- Where a 7 mm cable leaves a sheet-metal box, this part keeps its jacket off the edges.
- Datum: the outer face of the box's inner wall, on the cable's axis; z outward.
- Inner wall: 1.5 mm thick, with an 8 mm slot that is open at the top and round at the bottom.
- Outer wall, part of a lid: from z = 1 to 1.5, with a 9 mm slot that comes down from above.
- The part is threaded on the cable first and laid into the inner slot with it. The lid must then hold it in place without any other fixing.
- The cable is clamped inside the box, so no pull along it arrives here, but it may be bent to any side outside.
- Outward, there is room up to z = 20.
- The box is fixed to a case that runs at about 155 °C.
- 20,000 a year.

At 155 °C nearby, ordinary rubbers age fast, so I mould it in silicone. The 7 mm bore fits the jacket.

Three diameters do the work. A neck of 8 mm fills the inner slot; it is 2.5 mm long, so it covers the 1.5 mm edge and 1 mm beyond. A flange of 12 mm, 1 mm thick, fills the space between the two walls. It overlaps the wider slot by 1.5 mm a side, so the lid traps it.

Outside, a nose of 8.6 mm passes the lid's slot with 0.2 mm a side and reaches 7 mm past the lid. With a wall of 0.8 mm it gives way with the cable when that is bent, and its outer edge is rounded by 0.4 mm.

The neck's wall is only 0.5 mm, the most that an 8 mm slot leaves round this cable. The mould parts at the flange's inner face.

The model, in FreeCAD:

```python
"""Bush."""

import FreeCAD as App
import Part
from FreeCAD import Vector

LID_T = 0.5
BUSH_D, BUSH_OUT = 8.6, 7
BUSH_FLANGE_D, BUSH_FLANGE_T, BUSH_NECK_D, BUSH_NECK_L = 12, 1, 8, 2.5  # trapped between the end walls of lid and base
CABLE_D = 7

top = BUSH_FLANGE_T + LID_T + BUSH_OUT

flange = Part.makeCylinder(BUSH_FLANGE_D / 2, BUSH_FLANGE_T)
body = Part.makeCylinder(BUSH_D / 2, top)
neck = Part.makeCylinder(BUSH_NECK_D / 2, BUSH_NECK_L, Vector(0, 0, -BUSH_NECK_L))
bush = flange.multiFuse([body, neck]).removeSplitter()

rim = [e for e in bush.Edges if e.CenterOfMass.z > top - 0.01]
bush = bush.makeFillet(0.4, rim)

hole = Part.makeCylinder(CABLE_D / 2, BUSH_NECK_L + top + 2, Vector(0, 0, -BUSH_NECK_L - 1))
bush = bush.cut(hole)

result = bush
Part.show(result)
```
